Two covers, one on each side, enclose the hinge on which a robot's chest leans 60 degrees forward and 10 back. From the hinge's axis and the robot's middle: the hinge's cheek ends 70 mm out, with six M2.5 threads on a 71 mm circle and screw heads 3 mm proud inside a 40 mm circle; the pedestal's side is 59.4 mm out, with M3 threads 71 mm below the axis and 14 mm before and behind it; the round foot plate, 132 mm across with flats 100 mm apart, has its top 92 mm below the axis. A collar 69 mm wide and 79 mm deep, with its foot 12 mm above the axis, swings with the chest through the top of the covers, while the hinge's 82 mm barrel turns inside them, and the chest's underside passes 47 mm from the axis; the covers carry only themselves, and 60 are needed a year.

If front and rear are alike, one shape serves both sides by being turned round. So I give the cover the same opening at front and back, though only the front needs the full 60 degrees.

The opening is 72 mm wide for the 69 mm collar. Its floor lies 26 mm below the axis and drops to about 40 mm at the faces. At 60 degrees the collar comes lowest 30 mm ahead of the axis and 28 mm below it, where the cover is hollow, and it passes the floor's inner edge with 3 mm to spare. The top is an arc of 46 mm radius round the axis, just inside the chest's sweep.

PA12 powder printing suits such a shell at 60 a year; the wall is 2.5 mm. Bosses reach in to the cheek's six screws and the pedestal's two, with holes a size wider for the print's tolerance. A shallow cone, 80 mm across and solid, up to 10.5 mm thick, covers the hinge's end, and a 42 mm hollow behind it clears the screw heads. Three 5 mm holes pierce the side.

The cone's rim begins 72 mm from the robot's middle, sunk into the cover's side, which rounds away to 72.7 mm at the rim's front and rear. If it began at 75 mm, level with the screws' seats, the front and rear ones of the cheek's six screws would have only about half a seat for their heads, with the side up to 1.1 mm below them.

The part in FreeCAD (millimetres):

```python
"""Waist cover. The left half; the right one is the same, turned round.

z counts from the floor, with the hinge's axis along x at 1128; x = 0 is the robot's middle, and its front is -y.
"""

import math
import FreeCAD as App
import Part
from FreeCAD import Vector

WAIST_Z = 1128
MEDIUM_CLEARANCE = {2.5: 2.9, 3: 3.4}  # ISO 273, where a printed piece's screws lie far apart
COUNTERBORE = {2.5: 5, 3: 6.2}
SHIM = 0.1  # diamond-coated foil in the bolted faces that carry a joint's torque
BALL_BEARINGS = {6804: (20, 32, 7)}
WALL = 2.5  # printed covers
FAR = 400  # a cut that runs right through
X, Y, Z = Vector(1, 0, 0), Vector(0, 1, 0), Vector(0, 0, 1)


def ring(pcd, count, centre):
    """Spots on a bolt circle round the hinge's axis."""
    turns = [math.radians(k * 360 / count) for k in range(count)]
    return [centre + Vector(0, pcd / 2 * math.cos(a), pcd / 2 * math.sin(a)) for a in turns]


def post(d, x0, x1, spot):
    """A cylinder along x, from x0 to x1 beyond the spot."""
    return Part.makeCylinder(d / 2, x1 - x0, spot + X * x0, X)


def posts(spots, d, x0, x1):
    return [post(d, x0, x1, spot) for spot in spots]


def block(xs, ys, zs):
    size = [abs(b - a) for a, b in (xs, ys, zs)]
    return Part.makeBox(*size, Vector(min(xs), min(ys), min(zs)))


def drill(shape, spots, d, depth):
    return shape.cut(posts(spots, d, -depth, 0))


def clear(shape, spots, size, grip, sunk):
    """Clearance holes over the spots, through grip; above it a counterbore of depth sunk takes the head."""
    shape = shape.cut(posts(spots, MEDIUM_CLEARANCE[size], -0.5, grip + 0.5))
    return shape.cut(posts(spots, COUNTERBORE[size], grip, grip + sunk))


# The waist's joint unit and its fork
LENGTH = 123.5
SPAN = LENGTH + 0.5  # Between the cheeks of a fork
GAP = 116  # between the arms
CHEEK_D = 82
THICKNESS = BALL_BEARINGS[6804][2] + 1
OUTSIDE = SPAN / 2 + THICKNESS
REBATE = 1.5
BAR_HALF = GAP / 2 + REBATE - SHIM  # The bar lies in a rebate of each arm, on a shim

RING_TOP = 1036
WAIST_ROWS = [(RING_TOP, 67), (1110, 83), (1180, 83)]  # height, radius
WAIST_R, WAIST_FOOT, WAIST_SIDE, WAIST_CAP = 46, 49, 76, (80, 9)
WAIST_SLOT = (36, 1102, 1087)  # half width, floor, and the floor at the face
WAIST_COVER_SPOTS = [Vector(BAR_HALF, y, 1057) for y in (-14, 14)]
WAIST_COVER_HOLES = [Vector(WAIST_SIDE, -40, 1087), Vector(WAIST_SIDE, 40, 1087), Vector(WAIST_SIDE, 0, 1080)]


def waist_body(wall):
    r, foot, z0 = WAIST_R - wall, WAIST_FOOT - wall, RING_TOP - wall
    (_, r0), (z1, r1), (z2, _) = WAIST_ROWS
    barrel = Part.makeCone(r0 - wall, r1 - wall, z1 - z0, Vector(0, 0, z0))
    barrel = barrel.fuse(Part.makeCylinder(r1 - wall, z2 - z1, Vector(0, 0, z1)))
    barrel.rotate(Vector(0, 0, 0), Z, 180)
    a, b = Vector(-1, -foot, z0), Vector(-1, foot, z0)
    c, d = Vector(-1, r, WAIST_Z), Vector(-1, -r, WAIST_Z)
    side = Part.Wire([
        Part.LineSegment(a, b).toShape(),
        Part.LineSegment(b, c).toShape(),
        Part.Arc(c, Vector(-1, 0, WAIST_Z + r), d).toShape(),
        Part.LineSegment(d, a).toShape(),
    ])
    return Part.Face(side).extrude(X * (WAIST_SIDE - wall + 1)).common(barrel)


half, floor, lip = WAIST_SLOT
lid = Vector(OUTSIDE, 0, WAIST_Z)
spots, rise = ring(CHEEK_D - 11, 6, lid), WAIST_SIDE - OUTSIDE


def slot(y, z, radius=26, top=1200):
    """The slot's outline at y, with its floor at z."""
    k = radius * (1 - math.sqrt(0.5))
    a, b = Vector(-half, y, top), Vector(-half, y, z + radius)
    c, d = Vector(-half + radius, y, z), Vector(half - radius, y, z)
    e, f = Vector(half, y, z + radius), Vector(half, y, top)
    return Part.Wire([
        Part.LineSegment(a, b).toShape(),
        Part.Arc(b, Vector(-half + k, y, z + k), c).toShape(),
        Part.LineSegment(c, d).toShape(),
        Part.Arc(d, Vector(half - k, y, z + k), e).toShape(),
        Part.LineSegment(e, f).toShape(),
        Part.LineSegment(f, a).toShape(),
    ])


# The cone's rim begins inside the round side, so that the front and rear screws have a whole seat
rim = post(WAIST_CAP[0], rise - 4, rise + 2, lid)
cone = Part.makeCone(WAIST_CAP[0] / 2, 0, WAIST_CAP[1] - 2, lid + X * (rise + 2), X)
skin = waist_body(0).fuse(rim.fuse(cone))
sills = [block((-2, half + 3), (side * 37.5, side * 60), (lip - 4, floor + 8)) for side in (-1, 1)]
room = waist_body(WALL).cut(posts(spots, 8, 0, 20) + posts(WAIST_COVER_SPOTS, 10, 0, 20) + sills)

cover = skin.cut(room)
cover = cover.cut(block((-5, 0), (-FAR, FAR), (1000, 1200)))
cover = cover.cut(post(42, 0, rise - 1.5, lid))  # clears the hub's screws
cover = cover.cut(Part.makeLoft([slot(50, lip - 2), slot(36, floor), slot(-36, floor), slot(-50, lip - 2)], True, True))
cover = clear(cover, spots, 2.5, 5, 20)
cover = clear(cover, WAIST_COVER_SPOTS, 3, 4, 20)
cover = drill(cover, WAIST_COVER_HOLES, 5, 18)

result = cover.removeSplitter()
Part.show(result)
```
